- Function: terminal and fixed-contact holder for a 2 A signal circuit that closes when a sealed contactor is energised.
- Measure from the centre of its slot on the base's inner face: X along the slot, Y across it, Z outwards.
- The slot is 2.7 x 0.71 mm. The base is 3.7 mm thick, then a 3.8 x 2 mm well, 1.8 mm deep, is filled with sealing compound.
- A silver rivet contact with a 2 mm head and 1 mm shank (0.9 mm until it is set) seats facing −X, at X 0.78, Y −4.4, Z −4.
- When closed, a moving contact pushes it toward +X with 0.8 N.
- Beside the contact, moving parts of a 27 V power circuit come as near as X 3.27. The test between circuits is 500 V.
- A 0.5 mm² stranded wire is soldered on outside by hand.
- 20,000 a year.

Here the contact lies almost beside the stem but 4.4 mm across from it, facing along the slot. One right-angle bend in a flat strip does this. The tag is 0.61 mm brass from a progressive die, silvered for soldering.

The stem needs ears under the base to stop it pulling out, and these reach X ±2. The bend lies inside that width, so it has to be made below them. A neck 1.8 mm wide drops past the ears, and the arm starts at Z −2.8, leaving 1.5 mm between ear and arm.

The arm is 2.4 mm high and centred on the contact. The 0.8 N force gives 0.8 x 4.4/0.149 = 24 MPa in it, far below yield. No part of the tag passes X 2, which leaves at least 1.2 mm to the power circuit.

Barbs laid on the well's floor lock the stem, and the compound covers them. The solder eye, 1.6 x 3 mm, passes a 0.5 mm² wire easily.

CAD program (OpenSCAD, mm):

```openscad
// Rear make tag.

$fn = 96;

CAN_H = 43.3;
RIM_GAP = 0.2;
SPIGOT_H = 1.5;
FLANGE_H = 2;
DECK_H = 2;
TAG_WELL_H = 1.8;
BASE_Z = CAN_H + RIM_GAP - SPIGOT_H;
FACE_H = SPIGOT_H + FLANGE_H;
TAG_WELL_Z = FACE_H + DECK_H - TAG_WELL_H;
POLE_X = -9;
MAIN_T = 1.21;
KEY_OUT = 0.7;
KEY_H = 1.3;
BARB_OUT = 0.35;  // staked out of a lug's edges once it is home
BARB_H = 0.7;
AUX_X = -17.5;
AUX_PITCH = 6.6;
AUX_T = 0.61;
AUX_W = 2.6;
AUX_TOP = 12;
AUX_TOP_R = 1.2;
LARGE_EYE = [1.6, 3, 10];  // width, length, height
AUX_Y = [for (i = [0:3]) (i - 1.5) * AUX_PITCH];
CONTACT_SPRING = [0.5, 3.4, 3, 4.25, 4];  // of a power contact: wire, outside, active coils, free length, fitted length
CONTACT_Z = 38;
GAP = 1.5;
TIP_H = 0.6;
BRIDGE_T = 1.52;
CONTACT_DROP = BASE_Z - CONTACT_Z;
BRIDGE_BACK = MAIN_T / 2 + 2 * TIP_H + GAP + BRIDGE_T;  // from the middle of a fixed power terminal to the back of its moving contact bridge
WINDOW = POLE_X - BRIDGE_BACK - CONTACT_SPRING[4];  // where that bridge's spring rests in the slide that moves all the bridges, from the contactor's middle
AUX_GAP = 1.4;
AUX_ROW_Y = 5.5;
AUX_WALL = 1.1;
AUX_TIP_H = 0.4;
AUX_SHANK_D = 1;
FLAG_W = 2.4;
FLAG_R = 0.5;
AUX_BEND_R = 0.6;
NECK_W = 1.8;
MAKE_X = WINDOW - AUX_WALL;  // the face of this circuit's moving contact bridge when open, from the contactor's middle
MAKE_FLAG = [
    MAKE_X + 2 * AUX_TIP_H + AUX_GAP + AUX_T / 2 - AUX_X,
    AUX_Y[3] - AUX_ROW_Y,
    CONTACT_DROP - FLAG_W / 2,
    FLAG_W
];
eps = 0.01;

function arc(c, r, from, to, n = 24) =
    [for (i = [0:n]) let (a = from + (to - from) * i / n) c + r * [cos(a), sin(a)]];

// Section of sheet t thick, bent to one side at x with inside radius r.
module bent(x, reach, side, t, r) {
    c = [x - t / 2 - r, -t / 2 - r];
    scale([1, -side])
        polygon(concat(
            [[-AUX_W / 2, t / 2]],
            arc(c, r + t, 90, 0),
            [[x + t / 2, -reach], [x - t / 2, -reach]],
            arc(c, r, 0, 90),
            [[-AUX_W / 2, -t / 2]]
        ));
}

// A barb is split from each edge of a terminal and laid on the base at height z.
module staked(w, z) {
    difference() {
        union() {
            children();
            for (m = [0, 1])
                mirror([m, 0])
                    polygon([[0, z], [w / 2 + BARB_OUT, z], [w / 2, z + BARB_H], [0, z + BARB_H]]);
        }
        for (m = [0, 1])
            mirror([m, 0])
                translate([0, z + BARB_H])
                    polygon([[w / 2 - BARB_OUT, 0], [w / 2 + eps, 0], [w / 2 + eps, BARB_H], [w / 2, BARB_H]]);
    }
}

module stem(eye, neck_h) {
    difference() {
        union() {
            hull() {
                translate([-AUX_W / 2, 0])
                    square([AUX_W, AUX_TOP - AUX_TOP_R]);
                for (s = [-1, 1])
                    translate([s * (AUX_W / 2 - AUX_TOP_R), AUX_TOP - AUX_TOP_R])
                        circle(AUX_TOP_R);
            }
            translate([-AUX_W / 2 - KEY_OUT, -KEY_H])
                square([AUX_W + 2 * KEY_OUT, KEY_H + eps]);
            translate([-AUX_W / 2 - KEY_OUT, -neck_h])
                square([NECK_W, neck_h]);
        }
        hull()
            for (s = [-1, 1])
                translate([0, eye[2] + s * (eye[1] - eye[0]) / 2])
                    circle(d = eye[0]);
    }
}

// An auxiliary solder tag; inside, a flag is bent to one side and carries a fixed contact.
module tag(eye, side, flag) {
    x = flag[0];
    reach = flag[1];
    drop = flag[2];
    bend_h = flag[3];
    flag_h = CONTACT_DROP + FLAG_W / 2 - drop;

    difference() {
        union() {
            rotate([90, 0, 0])
                linear_extrude(AUX_T, center = true)
                    staked(AUX_W, TAG_WELL_Z)
                        stem(eye, drop + bend_h);
            translate([0, 0, -drop - bend_h / 2])
                linear_extrude(bend_h, center = true)
                    bent(x, reach, side, AUX_T, AUX_BEND_R);
            translate([x, side * reach, -drop - flag_h / 2])
                rotate([90, 0, 90])
                    linear_extrude(AUX_T, center = true)
                        offset(r = FLAG_R)
                            square([FLAG_W - 2 * FLAG_R, flag_h - 2 * FLAG_R], center = true);
        }
        translate([x, side * reach, -CONTACT_DROP])
            rotate([0, 90, 0])
                cylinder(d = AUX_SHANK_D, h = AUX_T + 2 * eps, center = true);
    }
}

tag(LARGE_EYE, -1, MAKE_FLAG);
```
